This spindle raises and turns the wafer chuck of a mask aligner and brings it vacuum. Heights are from the base pad, with the spindle down.

- Below: a hardened wedge, 9.9 mm high on the axis, lifts it 3.72 mm over 20 mm of travel.
- Guide: hardened, 16 mm bore, from 22 to 57.5 mm, with a vacuum gallery from 34 to 42 mm.
- Worm wheel: 16 mm bore, from 58 to 69.9 mm. A round 2 mm key at 67 mm stands 1.5 mm into the bore.
- Cover: 17 mm hole, top at 73 mm.
- Above: a steel half ball of 28 mm radius, centre at 109 mm. It tilts 1°, then vacuum (85 kPa below ambient) must lock it and pass on through its 3 mm bore.

Nothing may reach beyond 37 mm radius. Lift force is at most 15.7 × 20 / 3.72 = 84 N, torque 1.9 N m. The wedge is greased yearly. Make 40 a year.

Three sliding contacts need a hard skin, so the spindle is turned from 31CrMoV9 and nitrided; stem and socket are then ground.

The lower end is a ball of 7.9 mm radius, which meets the sloping wedge alike at any angle of turn. The stem is 15.97 mm, close enough in its 16 mm guide to limit the vacuum leak.

Air is drawn through a 2.5 mm cross hole. It lies at 36 mm when down and 39.7 mm when raised, always inside the gallery. A 6 mm bore leads up to a 24 mm recess under the half ball, where vacuum pulls with 452 mm² × 0.085 = 38 N. The 46 mm head leaves a spherical seat from 24 to about 43 mm diameter.

The keyway is 2.04 mm wide and longer than the stroke needs. It begins at 58 mm, just above the guide, so it never opens the sealed length. Its floor leaves 2.6 mm of wall to the bore. The head's underside clears the cover by 3 mm.

The part in OpenSCAD (millimetres):

```openscad
// Lift spindle. Ball-ended stem with a keyway, and the socket of the half ball; the origin is the centre of the ball end.

$fn = 180;

PAD_Z = 32;  // machined pads on the floor of the base
TABLE_TOP = 141;
SPINDLE_D = 16;
TIP_Z = 18;
BALL_R = 28;
SHOULDER_R = 1.5;
WHEEL_W = 6;
WORM_Z = 61;
WHEEL_Z = WORM_Z - WHEEL_W / 2;
SPINDLE_KEY_Z = WHEEL_Z + 7 - TIP_Z;
SPINDLE_KEYWAY = [2.04, 12, 2.4, 0.8];  // width, travel, depth and corner radius
VACUUM_Z = 38;

centre = TABLE_TOP - PAD_Z - TIP_Z;
stem = SPINDLE_D - 0.03;
port = VACUUM_Z - TIP_Z - 2;
tip_r = 7.9;
socket_r = 1;

// Points of an arc about c, from angle a to angle b.
function arc(c, r, a, b, steps = ceil($fn / 4)) =
    [for (i = [0:steps]) c + r * [cos(a + (b - a) * i / steps), sin(a + (b - a) * i / steps)]];

module body_profile() {
    polygon(concat(
        [[0, -SPINDLE_D / 2]],
        arc([stem / 2 - tip_r, tip_r - SPINDLE_D / 2], tip_r, -90, 0),
        arc([stem / 2 + SHOULDER_R, centre - 33 - SHOULDER_R], SHOULDER_R, 180, 90, 16),
        [[23, centre - 33], [23, centre - 18], [0, centre - 18]]
    ));
}

module bore_profile() {
    polygon(concat(
        [[0, port - 8.8], [3, port - 7], [3, centre - BALL_R - 1]],
        arc([12 - socket_r, centre - BALL_R - 1 + socket_r], socket_r, -90, 0, 16),
        [[12, centre], [0, centre]]
    ));
}

// Round-ended slot along x, with its floor at z0 rounded into the walls.
module slot(width, travel, z0, z1, corner) {
    hull()
        for (x = [-travel / 2, travel / 2])
            translate([x, 0, 0])
                rotate_extrude($fn = 48)
                    polygon(concat(
                        [[0, z0]],
                        arc([width / 2 - corner, z0 + corner], corner, -90, 0, 12),
                        [[width / 2, z1], [0, z1]]
                    ));
}

difference() {
    rotate_extrude()
        difference() {
            body_profile();
            translate([0, centre]) circle(BALL_R);
            bore_profile();
        }

    // keyway
    translate([-SPINDLE_D / 2, 0, SPINDLE_KEY_Z])
        rotate([0, -90, 0])
            slot(SPINDLE_KEYWAY[0], SPINDLE_KEYWAY[1], -SPINDLE_KEYWAY[2], 1, SPINDLE_KEYWAY[3]);

    // vacuum port
    translate([0, 0, port])
        rotate([-90, 0, 0])
            cylinder(d = 2.5, h = SPINDLE_D, $fn = 96);
}
```
